Design the springy strip at the heart of a drone's gripper. Arched upward it holds two fingers open. When a rail presses it with no more than 2 N it must snap downward and swing them shut.

Each end butts on a shoulder 3 mm inboard of a clamp's pivot. The jaws are 20 mm wide and grip it up to 10.5 mm from the pivot, with two M2 screws 6.8 mm from the pivot and 6 mm to each side of the middle. The pivots are 46 mm apart when the strip is armed, 56 mm apart when it is pulled flat, with 29 N, and 31 mm apart at the tightest grip.

Once snapped, the strip must also block an infrared ray of 3.1 mm diameter, which runs lengthwise 10.8 mm off the middle and 9 mm below the pivots. Draw it snapped, with the pivots 36 mm apart. Ten a year, outdoors.

The shoulders set the length: 56 - 2 x 3 = 50 mm. The ray sets the width: its far edge is 10.8 + 1.55 = 12.35 mm from the middle, so 26 mm covers it.

Thickness sets the trip force. I choose 0.2 mm PET film and expect to stay under 2 N, which a test must confirm. Steel of that thickness would be some fifty times as stiff. At the tightest grip the film bends to about 11.7 mm radius, a strain of 0.85 %. It springs back from that, though a strip left locked for long will take some set.

It is laser-cut flat and blackened, so that it stops infrared. It is never formed; only the clamps bow it. Drawn with the pivots 36 mm apart, it has two straight ends of 10.5 mm and a 29 mm bow between them.

Four 2.4 mm holes pass the screws. Across a pair of them the 29 N pull gives 29/4.24 = 7 MPa.

CAD program (FreeCAD, mm):

```python
"""Beam. The flat strip as it sits, snapped down between the clamps; the origin is the bottom of its bow."""

import math
import FreeCAD as App
import Part
from FreeCAD import Vector

CLEAR = {1.6: 1.9, 2: 2.4, 2.2: 2.6, 3: 3.4}
BEAM_L, BEAM_W, BEAM_T = 50, 26, 0.2
SPAN = 30  # the pivots' distance, 36, less BEAM_INSET at each end
BEAM_INSET = 3  # from a pivot to the beam's end
JAW_L = 10.5
JAW_SCREWS = [(-6.8, 6), (-6.8, -6)]
STRAIGHT_L = JAW_L + 3  # from a pivot to where the beam starts to bow
BOW_L = BEAM_L + 2 * BEAM_INSET - 2 * STRAIGHT_L


def clamp_angle(span):
    """How far the buckled beam tilts each clamp at this span: two straight ends and one bow between them."""
    low, high = 1e-6, math.pi / 2
    for _ in range(50):
        a = (low + high) / 2
        length = 2 * STRAIGHT_L * math.cos(a) + BOW_L * math.sin(a) / a
        low, high = (a, high) if length > span + 2 * BEAM_INSET else (low, a)
    return math.degrees(a)


TILT = clamp_angle(SPAN)
BEAM_R = BOW_L / 2 / math.radians(TILT)


def bore(start, way, d, depth):
    """A flat-bottomed hole from a point along a direction."""
    return Part.makeCylinder(d / 2, depth, start, way)


def on_bow(s, r, run=0):
    turn = App.Rotation(Vector(0, -1, 0), s * TILT)
    return turn.multVec(Vector(s * run, 0, -r)) + Vector(0, 0, BEAM_R)


straight = STRAIGHT_L - BEAM_INSET
inner, outer = BEAM_R - BEAM_T / 2, BEAM_R + BEAM_T / 2
edges = []
for s, r, r_back in ((1, inner, outer), (-1, outer, inner)):
    edges.append(Part.Arc(on_bow(-s, r), Vector(0, 0, BEAM_R - r), on_bow(s, r)).toShape())
    points = [on_bow(s, r), on_bow(s, r, straight), on_bow(s, r_back, straight), on_bow(s, r_back)]
    for start, end in zip(points, points[1:]):
        edges.append(Part.LineSegment(start, end).toShape())
profile = Part.Face(Part.Wire(edges))
profile.translate(Vector(0, -BEAM_W / 2, 0))
beam = profile.extrude(Vector(0, BEAM_W, 0))

for s in (1, -1):
    for u, y in JAW_SCREWS:
        p = on_bow(s, BEAM_R - 1, STRAIGHT_L + u)
        way = Vector(s * math.sin(math.radians(TILT)), 0, -math.cos(math.radians(TILT)))
        beam = beam.cut(bore(Vector(p.x, y, p.z), way, CLEAR[2], 2))

result = beam
Part.show(result)
```
